Between a servo's intermediate pinion and its output wheel runs one more reduction gear, free on a fixed 1.5 mm pin. With heights from the servo's bottom, its driver is an acetal pinion of 10 teeth (module 0.4, 25 degrees, shift +0.25), 9.3 mm away at 31.1 to 34.35 mm, to be reduced 3.6 times. It drives an acetal output wheel of 33 teeth (module 0.5, 25 degrees, shift -0.3), 11.25 mm away on the other side at 26.1 to 31.1 mm, at 2.75:1 and with 45 N at stall. Another gear on the same pin ends at 26.55 mm, the pin's upper boss, 4.2 mm across, comes down to 33.05 mm, and the housing leaves 15.7 mm across for the wheel. Make 300,000 a year, for humid air and up to 60 °C.

The output mesh lies lower than the driving one, so the pinion points down and the wheel sits on top. The ratios give 12 and 36 teeth.

Nylon runs well against the two acetal partners and is tough under reversing load. It swells in damp air, so the wheel is moulded 0.03 mm small in radius and grows into its mesh.

The pinion is 4.85 mm tall and meets the output wheel over 4.5 mm, which spreads the 45 N to 10 N per millimetre. Its root is 5.05 mm across, with a 1.53 mm bore.

The fixed boss reaches below the top of the wheel, so an 8.6 mm recess takes it in. A low hub at 32.95 mm runs 0.1 mm under the boss. The web below the recess is 1.3 mm thick. Three pin gates sit in dimples in the rim's upper face, to fill it evenly.

CAD program (build123d, mm):

```python
"""Third gear."""

import math
from functools import cache
from build123d import *

DIMPLE_DEPTH = 0.3
INNER_R = 0.4
STAGES = [
    (0.3, 9, 51, 0.45, 20, 0.06),
    (0.3, 10, 52, 0.4, 20, 0.05),
    (0.4, 10, 36, 0.25, 25, 0.07),  # the two slow stages have broad-footed teeth, to bear the stall torque
    (0.5, 12, 33, 0.3, 25, 0.05),  # the play in the bearings adds 0.02 to 0.04 to each backlash
]
SWELL_ROOM = 0.03  # the wheels of the two nylon gears are moulded this much under in radius, and grow into their mesh in room air
MOTOR_CENTRES, PIN_CENTRES, OUTPUT_CENTRES = 9, 9.3, 11.25  # from this gear's pin to the motor's shaft, the driver's pin and the output shaft
CENTRES = [MOTOR_CENTRES, PIN_CENTRES, PIN_CENTRES, OUTPUT_CENTRES]
GEAR3_Z = (26.6, 31.45, 32.95, 34.25)  # underside, top of the pinion, top of the sunk hub, top of the wheel
WEB_T = 1.3
GEAR_HUB_D = 3.6
GEAR3_RIM_D = 8.6
GEAR_GATE_R, GEAR_GATE_D, GEAR_DIMPLE_D = (3, 4.6, 5.5, 4.8), 0.7, 1.7  # three pin gates in a ring on gears 1 to 3 and the output gear
PIN_D = 1.5
PIN_PLAY = 0.03
PIN_RUN_D = PIN_D + PIN_PLAY


def tan(degrees):
    return math.tan(math.radians(degrees))


def polar(radius, degrees):
    return Vector(radius, 0).rotate(Axis.Z, degrees)


def level(z):
    return Plane.XY.offset(z)


def involute(degrees):
    return tan(degrees) - math.radians(degrees)


def toothed(module, count, shift, pressure_angle, backlash=0, phase=0):
    """Involute gear outline with round roots; a tooth points along the phase angle."""
    pitch_r = module * count / 2
    base_r = pitch_r * math.cos(math.radians(pressure_angle))
    tip_r, root_r = pitch_r + module * (1 + shift), pitch_r - module * (1.25 - shift)
    foot_r = root_r + module / 4
    start_r = max(base_r, foot_r)

    def half_tooth(radius):
        thickness = math.pi / 2 + 2 * shift * tan(pressure_angle) - backlash / module
        return math.degrees(thickness / count + involute(pressure_angle) - involute(math.degrees(math.acos(min(base_r / radius, 1)))))

    # a flank is one arc, or two on the sharply curved teeth of the smallest pinions
    stations = (0, 0.5, 1) if count > 10 else (0, 0.1, 0.33, 0.65, 1)
    step, radii, edges = 360 / count, [start_r + (tip_r - start_r) * at for at in stations], []
    for k in range(count):
        middle = phase + k * step
        back, front = ([polar(r, middle + side * half_tooth(r)) for r in radii] for side in (-1, 1))
        edges += [Edge.make_three_point_arc(*flank[i:i + 3]) for flank in (back, front) for i in range(0, len(radii) - 1, 2)]
        edges.append(Edge.make_three_point_arc(back[-1], polar(tip_r, middle), front[-1]))
        foot, next_foot = polar(foot_r, middle + half_tooth(foot_r)), polar(foot_r, middle + step - half_tooth(foot_r))
        edges.append(Edge.make_three_point_arc(foot, polar(root_r, middle + step / 2), next_foot))
        if start_r > foot_r:
            edges += [Edge.make_line(front[0], foot), Edge.make_line(back[0], polar(foot_r, middle - half_tooth(foot_r)))]
    face = Face(Wire(edges))
    return face if face.normal_at().Z > 0 else -face


def pinion_outline(stage):
    module, count, _, shift, pressure_angle, _ = STAGES[stage]
    return toothed(module, count, shift, pressure_angle, phase=180 if stage else 0)


def wheel_outline(stage, room=0):
    """The wheel takes the profile shift that closes the mesh at the stage's centres, less its room to swell."""
    module, small, count, shift, pressure_angle, backlash = STAGES[stage]
    half_sum = (small + count) / 2
    working_angle = math.degrees(math.acos(module * half_sum * math.cos(math.radians(pressure_angle)) / CENTRES[stage]))
    both_shifts = half_sum * (involute(working_angle) - involute(pressure_angle)) / tan(pressure_angle)
    return toothed(module, count, both_shifts - shift - room / module, pressure_angle, backlash, 180 / count)


def turned(*points, x=0, y=0):
    """A solid of revolution about an upright axis at x, y, from (radius, z) points."""
    section = Face(Wire.make_polygon([(x + r, y, z) for r, z in points]))
    return Solid.revolve(section, 360, Axis((x, y, 0), (0, 0, 1)))


def pin_bore(bottom, top):
    lead, r = 0.12, PIN_RUN_D / 2
    return turned((0, bottom), (r + lead, bottom), (r, bottom + lead), (r, top), (0, top))


def gear_gates(gear):
    """Where the three pin gates of a gear lie: 0 to 2 for gears 1 to 3, 3 for the output gear."""
    return [polar(GEAR_GATE_R[gear], angle) for angle in (0, 120, 240)]


def gate_dimples(gear, face_z, way):
    """Dimples in a face that looks up (way 1) or down (way -1); each gate breaks off in one, below the face."""
    pip_r, rim_r, floor, pip_z = GEAR_GATE_D / 2, GEAR_DIMPLE_D / 2, face_z - way * DIMPLE_DEPTH, face_z - way * 0.1
    section = [(0, face_z), (rim_r, face_z), (rim_r - 0.15, floor), (pip_r + 0.1, floor), (pip_r, pip_z), (0, pip_z)]
    return [turned(*section, x=at.X, y=at.Y) for at in gear_gates(gear)]


@cache
def make_gear_3():
    bottom, pinion_top, hub_top, top = GEAR3_Z
    web_top, hub_r, rim_r = pinion_top + WEB_T, GEAR_HUB_D / 2, GEAR3_RIM_D / 2
    with BuildPart() as gear:
        extrude(level(bottom) * pinion_outline(3), pinion_top - bottom)
        extrude(level(pinion_top) * wheel_outline(2, SWELL_ROOM), top - pinion_top)
        # the recess takes the roof's boss, which bears on the low hub
        add(turned((0, top), (rim_r, top), (rim_r - 0.1, web_top + INNER_R), (rim_r - 0.1 - INNER_R, web_top), (hub_r + 0.2, web_top), (hub_r, hub_top), (0, hub_top)),
            mode=Mode.SUBTRACT)
        add(pin_bore(bottom, hub_top), mode=Mode.SUBTRACT)
        add(gate_dimples(2, top, 1), mode=Mode.SUBTRACT)
    return gear.part


result = make_gear_3()
```
